This ring joins an artificial hand to its forearm base and is the outer bearing in which the hand turns. Heights are from the forearm's face, which is 53 mm across. Below, the ring takes the base's disc, 49.95 mm across and 2.5 mm high, and four lugs a quarter turn apart. The lugs' stems reach 42.8 mm across; their heads reach 47.6 mm, from 4.5 to 7.2 mm high. Each lug is 6.55 mm wide, from a flat flank, whose plane passes 2.1 mm from the ring's axis, to a round nose of 4 mm radius, centred 19.9 mm from the axis. The lugs must enter from below and lock after 18° of turn, with no play in turning. Above, two bronze bushes with 39.77 mm bodies and 42 mm flanges sit back to back, their flange seats at 10.3 and 13.5 mm. A rubber cuff 47 mm across follows. The worst load is 400 N sideways, 83 mm up. The ring is in plain view and handled daily. 200 a year.

The ring is round inside and out, so I turn it from 6061-T6 tube, which polishes well for a part in plain view. The outside is 53 mm, then a cone from 8 mm up to 47.5 mm at the top, to meet the cuff. A web 3.2 mm thick with a 39.7 mm bore takes both bushes with 0.07 mm of interference.

For the lugs I cut four slots and, beside each, a pocket from 4.45 to 7.45 mm. That leaves a ledge 1.95 mm thick under the heads, which bears all pull and tilt. The ledge is to be tested at the 400 N.

Four M4 threads run along chords into the slots. A set screw in each fills the slot behind its lug and presses on its flank, which stops turning back and takes out the play in turning. The threads are cut while the wall is still whole, before the bores and slots.

The model, in FreeCAD:

```python
"""Wrist ring."""

import math
import FreeCAD as App
import Part
from FreeCAD import Vector

RING_D, RING_H, RING_CONE_Z, RING_TOP_D, RING_CHAMFER = 53, 13.5, 8, 47.5, 0.6
RING_REGISTER, RING_BORE, RING_WEB_Z, RING_WEB_D = 50, 43, 10.3, 39.7
LOCK_OFFSET = 22.3
LOCK_Z = 5.3
LOCK_SPOT_D = 4.5
LOCK_SPOT = -9.9
LUG_SLOT = (-5.8, 2.6, -24.4, -18)
LEDGE_TOP = 4.45
POCKET_H = 3
POCKET_R = 19.9
POCKET_D = 8
POCKET_TURN = 13.5
BASE_T = 2.5


def polar(radius, angle, centre=(0, 0)):
    return centre[0] + radius * math.cos(math.radians(angle)), centre[1] + radius * math.sin(math.radians(angle))


def panel(x0, x1, y0, y1, r, start, end):
    """A block from start to end in z, with its upright edges rounded."""
    block = Part.makeBox(x1 - x0, y1 - y0, end - start, Vector(x0, y0, start))
    return block.makeFillet(r, [e for e in block.Edges if e.BoundBox.ZLength > (end - start) / 2])


def groove(width, radius, first, last):
    """The outline of a groove with round ends, along an arc about the origin."""
    return Part.Face(Part.Wire([
        arc((0, 0), radius + width / 2, first, last),
        arc(polar(radius, last), width / 2, last, last + 180),
        arc((0, 0), radius - width / 2, last, first),
        arc(polar(radius, first), width / 2, first + 180, first + 360),
    ]))


def arc(centre, radius, first, last):
    return Part.Arc(*(Vector(*polar(radius, angle, centre), 0) for angle in (first, (first + last) / 2, last))).toShape()


def along_x(at, d, start, end):
    """A round bar of diameter d at (y, z), from start to end in x."""
    return Part.makeCylinder(d / 2, end - start, Vector(start, *at), Vector(1, 0, 0))


def along_z(face, start, end):
    return face.translated(Vector(0, 0, start)).extrude(Vector(0, 0, end - start))


def turned(*points):
    """A profile of (diameter, z), revolved about z."""
    corners = [Vector(d / 2, 0, z) for d, z in points]
    return Part.Face(Part.makePolygon(corners + corners[:1])).revolve(Vector(0, 0, 0), Vector(0, 0, 1), 360)


RING_OUTSIDE = [(RING_D - 2 * RING_CHAMFER, 0), (RING_D, RING_CHAMFER), (RING_D, RING_CONE_Z), (RING_TOP_D, RING_H)]
RING_INSIDE = [(RING_REGISTER + 0.6, 0), (RING_REGISTER, 0.3), (RING_REGISTER, BASE_T), (RING_BORE, BASE_T), (RING_BORE, RING_WEB_Z), (RING_WEB_D, RING_WEB_Z), (RING_WEB_D, RING_H)]
POCKET_TOP = LEDGE_TOP + POCKET_H
POCKET_WAY = (-90, POCKET_TURN - 90)

ring = turned(*RING_OUTSIDE, *RING_INSIDE[::-1])
cuts = [
    along_x((-LOCK_OFFSET, LOCK_Z), LOCK_SPOT_D, -RING_D / 2, LOCK_SPOT),
    along_x((-LOCK_OFFSET, LOCK_Z), 4, LOCK_SPOT, LUG_SLOT[0] + 1),
    panel(*LUG_SLOT, 1.05, BASE_T, POCKET_TOP),
    along_z(groove(POCKET_D, POCKET_R, *POCKET_WAY), LEDGE_TOP, POCKET_TOP),
]
for tool in cuts:
    ring = ring.cut([tool.rotated(Vector(0, 0, 0), Vector(0, 0, 1), angle) for angle in (0, 90, 180, 270)])

result = ring.removeSplitter()
Part.show(result)
```
